As a spindle shaft warms and grows by 0.11 mm, its rear bearings must follow under constant preload, so they ride in a part that slides in a fixed carrier of 72 mm bore. Rearwards from the first bearing's front face, the 62 mm outer rings and their spacer fill 0 to 38 mm, the rings' inner edge being 53 mm; the carrier's floor lies at -6 mm, with eight 8 mm springs on a 62 mm circle standing 2 mm out of it and pushing rearwards with 105 N each, a 59 mm nut turns at 41 to 49 mm, and a cover closes the bore at 51 mm. At 19 mm the carrier has 2.5 mm ducts for oil-air (top) and spent oil (bottom) and an M4 screw, 22° from the bottom, that reaches through to the bearing spacer; side load is 100 N, and 300 are made a year.

If this sleeve sticks, the preload is lost, so sliding fit and surface decide the design. I turn it from 100Cr6, harden it and grind it. A hard surface stands up to small movements repeated for years, and steel grows with the bearing rings.

The outside is 71.97 mm, 0.03 mm under the carrier's bore. The inside is 62.01 mm, leaving a 5 mm wall. A 4 mm lip at the front, open to 53 mm, pushes on the outer ring and gives the springs a full seat on its other side. The sleeve is 50 mm long, beyond the bearings' 38 mm, to guide it against tilting; its bore clears the nut by 1.5 mm.

Two O-ring grooves, 13 mm either side of the oil holes, keep the oil-air from escaping along the fit. The oil holes are 4 mm and the screw hole 5.5 mm. Both allow 0.75 mm of movement each way, ample for 0.11 mm of growth.

The model, in build123d:

```python
"""Sliding sleeve.

z = 0 is the lip's front face, 4 mm ahead of the first bearing's front face; z points rearwards and y up.
"""

from collections import namedtuple
from math import cos, radians, sin, tan
from build123d import *

SEAT = 0.01
REAR_OIL = 90
DRAIN = 270
SPACER_ANGLE = 292
Bearing = namedtuple("Bearing", "bore outside width inner_rim outer_rim ball feed fit")  # fit: keeps the inner ring tight at 42,000 rpm
REAR = Bearing(35, 62, 14, 44, 53, 7, REAR_OIL, 0.015)
SLIDER_BORE = REAR.outside + SEAT
SPACER_W = 10
REAR_SET = 2 * REAR.width + SPACER_W
SLIDER_D, SLIDER_L, SLIDER_LIP = 72, 50, 4
DOWN = (Align.CENTER, Align.CENTER, Align.MAX)
Groove = namedtuple("Groove", "mouth root z width ramp", defaults=(0,))  # two diameters, its middle, its width and the length of each sloped side
Holes = namedtuple("Holes", "name mouths d depth tap point sink", defaults=(None, 140, 0))  # tap: (diameter, pitch, depth)


def polar(d, angle, z=0):
    return Vector(d / 2 * cos(radians(angle)), d / 2 * sin(radians(angle)), z)


def rim(d, angles, *stations):
    """Mouths of radial holes."""
    return [Plane(polar(d, a, z), z_dir=polar(2, a)) for a in angles for z in stations]


def chamfered(rows):
    """The corners (radius, z) of a turned outline."""
    corners, points = [Vector(d / 2, z) for d, z, *_ in rows], []
    for k, (corner, row) in enumerate(zip(corners, rows)):
        sides = corners[k - 1], corners[(k + 1) % len(rows)]
        points += [corner + (side - corner).normalized() * row[2] for side in sides] if row[2:] else [corner]
    return [(p.X, p.Y) for p in points]


def turned(outside, inside=None, grooves=()):
    """Revolves the half section between two outlines, and cuts its grooves."""
    inside = inside or [(0, outside[0][1]), (0, outside[-1][1])]
    with BuildSketch(Plane.XZ) as section:
        Polygon(*chamfered(outside + inside[::-1]), align=None)
        for g in grooves:
            half = (g.mouth / 2, g.width / 2 + g.ramp), (g.root / 2, g.width / 2)
            Polygon(*[(r, g.z - side * w) for side in (1, -1) for r, w in half[::side]], align=None, mode=Mode.SUBTRACT)
    revolve(section.sketch, Axis.Z)


def drilled(*patterns):
    """Cuts holes with their drill points and threads."""
    for h in patterns:
        with Locations(*h.mouths):
            Cylinder(h.d / 2, h.depth, align=DOWN, mode=Mode.SUBTRACT)
            if h.tap:
                Cylinder(h.tap[0] / 2, h.tap[2], align=DOWN, mode=Mode.SUBTRACT)
            if h.sink:
                Cone(0, h.sink / 2, h.sink / 2, align=DOWN, mode=Mode.SUBTRACT)
            if h.point < 180:
                with Locations((0, 0, -h.depth)):
                    Cone(0, h.d / 2, h.d / 2 / tan(radians(h.point / 2)), align=DOWN, mode=Mode.SUBTRACT)


def plain(d, length, edge=0.3):
    return [(d, 0, edge), (d, length, edge)]


def screw_pocket(d, z, depth):
    """The spacer screw passes through it, with 0.75 of travel each way."""
    return Holes("pocket for the spacer screw", rim(d, [SPACER_ANGLE], z), 5.5, depth, point=118)


SLIDER_OUT = plain(SLIDER_D - 3 * SEAT, SLIDER_L, 0.5)
SLIDER_IN = [(REAR.outer_rim, 0, 0.3), (REAR.outer_rim, SLIDER_LIP), (SLIDER_BORE, SLIDER_LIP), (SLIDER_BORE, SLIDER_L, 0.5)]
SLIDER_SEALS = [Groove(SLIDER_D, SLIDER_D - 2.5, z, 2.1) for z in (10, 36)]
SLIDER_FEED = SLIDER_LIP + REAR_SET / 2
SLIDER_HOLES = [Holes("oil and drain holes", rim(SLIDER_D, [REAR_OIL, DRAIN], SLIDER_FEED), 4, 6, point=118), screw_pocket(SLIDER_D, SLIDER_FEED, 6)]

with BuildPart() as sleeve:
    turned(SLIDER_OUT, SLIDER_IN, SLIDER_SEALS)
    drilled(*SLIDER_HOLES)

result = sleeve.part
```
